This lever holds a breaker's charged closing spring until someone commands ON. It swings on a 10 mm rod. Positions are millimetres from that rod's axis (rearward, up).

- Held: an 8 mm pin at (28.1, -41.8), moving straight at the rod. The spring's 750 N acts 6 mm off the cam shaft's axis and the pin 30 mm off it, so the pin pushes with 150 N.
- Release: the ON button's tip at (4, 73) moves 10 rearward, or a coil's plunger at (13, -90) pushes 12 forward with 30 N.
- Return: a spring of up to 7 N pulls rearward at (11, -78).
- Blocking: while the contacts are shut, a lever's nose stands at (67, 91), backed by a shaft at (93, 72). The prop must then be unable to release.

A 12 mm shaft crosses at (10, 98). Neighbours leave 9.5 mm of width at the pin. 300 a year.

The prop has to carry 150 N and still let go to a fingertip. Its nose is therefore a flat face 46.4 mm from the rod, square to the pin's path. The load runs through the pivot and doesn't turn the lever.

The face reaches 1.5 mm past the pin's centre line, so release begins at about 2° of swing. For the pin to pass, the nose must drop 1.5 + 4 = 5.5 mm. The button has no free play, as the head's leaning front flank already touches the rounded edge of its 8 mm tip. Its 10 mm turn the prop 7.8° and drop the nose 6.3 mm.

A curved finger passes under the crossing shaft and ends 1 mm from the blocking nose, aimed straight at the shaft behind it. At 113 mm radius that allows only 0.5°, too little to release.

It is laser cut from 6 mm C45 plate, which gives all the arms in one piece. The bore is reamed to 10.1 mm and the spring pin's hole to 3.98 mm. Only the nose is hardened, where the pin lands and slides.

The part in OpenSCAD (millimetres):

```openscad
// Closing prop. Stands in the way of the cam shaft's pin, until the close button pushes its head or the coil its tail.
// Its finger reaches under the trip shaft to the blocking lever, so that it can't be moved while the poles are shut.

$fn = 96;

function polar(radius, angle, about = [0, 0]) = about + radius * [cos(angle), sin(angle)];

function heading(a, b) = atan2(b[1] - a[1], b[0] - a[0]);

// Where links of these lengths from a and b meet; hand 1 is left of the line from a to b.
function elbow(a, to_a, b, to_b, hand) =
    let (span = norm(b - a))
    polar(to_a, heading(a, b) + hand * acos((to_a^2 + span^2 - to_b^2) / (2 * to_a * span)), a);

PUSH_Z = 263;
POLE_SHAFT = [138, 262];
CAM_SHAFT = [98, 165];
TRIP_SHAFT = [55, 288];
LATCH_ROD = [45, 190];
PROP_PIN = polar(30, 214, CAM_SHAFT);
CLOSING_COIL = [88, 100];
COIL_SPRING_RISE = 12;
BLOCKING_R = 32;
PROP_FINGER = elbow(LATCH_ROD, sqrt(norm(POLE_SHAFT - LATCH_ROD)^2 - (BLOCKING_R + 1)^2), POLE_SHAFT, BLOCKING_R + 1, 1);  // its tip moves straight at the shaft
BLOCKING_WAY = heading(POLE_SHAFT, PROP_FINGER);
PROP_SPRING_PIN = CLOSING_COIL + [-32, COIL_SPRING_RISE];

// A lever's arm: two round ends and their tangents.
module arm(a, ra, b, rb) {
    hull() {
        translate(a) circle(ra);
        translate(b) circle(rb);
    }
}

tip = polar(3, BLOCKING_WAY, PROP_FINGER) - LATCH_ROD;
knuckle = polar(16, BLOCKING_WAY, PROP_FINGER) - LATCH_ROD;
way = heading(LATCH_ROD, PROP_PIN);
reach = norm(PROP_PIN - LATCH_ROD) - 4;
head = [TRIP_SHAFT[0], PUSH_Z] - LATCH_ROD;
tail = CLOSING_COIL - [36, 0] - LATCH_ROD;
spring = PROP_SPRING_PIN - LATCH_ROD;

module prop() {
    linear_extrude(6)
        difference() {
            union() {
                arm([0, 0], 10, head, 5.7);
                arm([0, 0], 10, tail, 6);
                rotate(way)
                    polygon([[0, -1], [reach - 8, -3.5], [reach - 1.5, 1.5], [reach, 1.5], [reach, -8], [30, -18], [0, -8]]);
                arm(head + [3, -8], 8, knuckle, 6);
                arm(knuckle, 5, tip, 3);
                translate(spring) circle(d = 11);
            }
            circle(d = 10.1);
            translate(spring) circle(d = 3.98);
        }
}

prop();
```
